A breaker's handle is carried by a steel yoke that straddles two fixed frames. One of these parts on each side is the handle's pivot. Distances are from the breaker's centre plane.
- Frame: from 12.5 to 14 mm, with a 4.1 mm hole in which the part turns.
- Yoke leg: from 14.2 to 15.7 mm, with a 2.9 mm hole. The part is fixed here for good.
- Inside the frame a spring sweeps past at 12.2 mm, so nothing may stand further in than the frame's inner face.
- Outside, the case begins at 17.2 mm.
- Radial load up to 180 N, from the springs and an 80 N push on the handle's tip.
- It is put in from between the frames.

With a spring 0.3 mm from the frame, there is no room for a head or clip on the inside. The stud therefore has to be held entirely by the yoke.

I make it a stepped pin. A 4 mm journal starts at 12.7 mm, set back 0.2 mm from the frame's inner face, and runs to the yoke leg, where its shoulder stops it. A 2.8 mm neck goes through the leg and is riveted over outside, into a head 4 mm across and 0.7 mm high. That ends at 16.4 mm, 0.8 mm short of the case.

The set-back answers the yoke's 0.2 mm of side play. A journal that started flush, at 12.5 mm, could stand 0.2 mm inside its frame, 0.1 mm from the spring's path. From 12.7 mm it comes flush at most.

The load is modest for steel. With the set-back, the 0.2 mm end chamfer and the side play, at least 0.9 mm of the journal bears in the frame: 180 N on 4 × 0.9 mm is 50 MPa of bearing pressure. The neck sees 29 MPa in shear and, with the load 0.85 mm from the shoulder, up to 71 MPa in bending. Cold heading upsets the journal from wire of the neck's size, so no metal is cut away.

CAD program (build123d, mm):

```python
"""Yoke stud."""

from build123d import *

CUT = Mode.SUBTRACT
SHEET_T = 1.5
FRAME_X = 12.5
YOKE_X = 14.2
PIN_D = 4
NECK_D = 2.8
STUD_D = 4
HEAD_H = 0.7
SPRING_X = 8.45
NOTCH = 0.25
NOTCH_W = 1.4


def rod(d, places, zs, mode=Mode.ADD, plane=Plane.XY):
    """Plain cylinders or holes."""
    with BuildSketch(plane.offset(zs[0])) as plan:
        with Locations(places):
            Circle(d / 2)
    extrude(plan.sketch, zs[1] - zs[0], mode=mode)


def stepped(steps, grooves=None):
    """A pin along z from (diameter, from, to) steps; grooves: the diameter to groove for spring hooks, which this pin does not have."""
    with BuildPart() as part:
        for d, *zs in steps:
            rod(d, [(0, 0)], zs)
        chamfer([part.edges().sort_by(Axis.Z)[k] for k in (0, -1)], 0.2)
        if grooves:
            with BuildSketch(Plane.XZ):
                with Locations((grooves / 2, -SPRING_X), (grooves / 2, SPRING_X)):
                    Rectangle(2 * NOTCH, NOTCH_W)
            revolve(axis=Axis.Z, mode=CUT)
    return part.part


out = YOKE_X + SHEET_T
play = YOKE_X - FRAME_X - SHEET_T  # the yoke's side play; the journal is set back by it, to stay out of the spring's path

result = stepped([(STUD_D, FRAME_X + play, YOKE_X), (NECK_D, YOKE_X, out), (PIN_D, out, out + HEAD_H)])
```
